Straps hold the load on a carrier's steel platform. They hook in under its edge, at twelve places.

- Datum: the lower edge of the platform's 3 mm folded skirt. The piece sits against the skirt's inner face.
- Some places have a square tube above; its underside is 19 mm above the datum.
- A cover slides past below, 39.5 mm under the datum. Closed, its top lies 46.5 mm under the datum, and the platform swivels over it with the load strapped on.
- Strap hooks are up to 40 mm wide, with a 20 mm mouth.
- Pull: 4,900 N upward on each.
- Paint gets scraped by hooks; rain and mud.
- 1,800 a year, so one shape should serve every place.

At 1,800 a year, one flat piece that needs no bending is the quickest to make: a closed loop laser-cut from 12 mm S355 and welded inside the skirt.

It is 48 mm high, which fits under the tube and leaves 10.5 mm above the sliding cover. The top 19 mm overlaps the skirt for the weld. The opening is 46 mm wide, 6 mm more than the hook, and 17 mm of its height shows below the skirt.

The bar under it is 12 × 12 mm and goes easily into a 20 mm mouth. Taken as simply supported, it sees 4,900 × 46 / 4 / 288 = 196 MPa, against a yield of 355. That leaves something for scraped paint and rust. The lower corners are rounded to 20 mm.

The loop's height is set by the hook, which hangs under the bar when the strap pulls up. A hook bent from 10 mm wire takes about 13 mm there, as the square bar doesn't reach the bottom of its round bend. The bar lies 17.5 mm over the closed cover, so the hook passes with 4.5 mm to spare when the platform swivels. A loop 10 mm higher would still clear the sliding cover, but leave only 7.5 mm under the bar, and the hook would catch.

CAD program (CadQuery, mm):

```python
"""Lashing loop.

Y points up from the loop's lower edge, which lies 29 mm under the skirt's. Names ending in _Z are heights above the ground.
"""

import cadquery as cq

DECK_Z = 700
DECK_T = 3
SKIRT = 82
UNDER_Z, SKIRT_Z = DECK_Z - DECK_T, DECK_Z - SKIRT
GUIDE = 60
LOOP_W, LOOP_BAR, LOOP_T, LOOP_Z = 70, 12, 12, 589  # a strap's hook passes between bar and closed cover
LOOP_H = UNDER_Z - GUIDE - LOOP_Z

window = (
    cq.Workplane("XY", origin=(0, LOOP_BAR, 0))
    .box(LOOP_W - 2 * LOOP_BAR, SKIRT_Z - LOOP_Z - LOOP_BAR + 4, LOOP_T, centered=(True, False, False))
    .edges("|Z")
    .fillet(8)
)

loop = (
    cq.Workplane("XY")
    .box(LOOP_W, LOOP_H, LOOP_T, centered=(True, False, False))
    .faces("<Y")
    .edges("|Z")
    .fillet(20)
    .cut(window)
)

result = loop
```
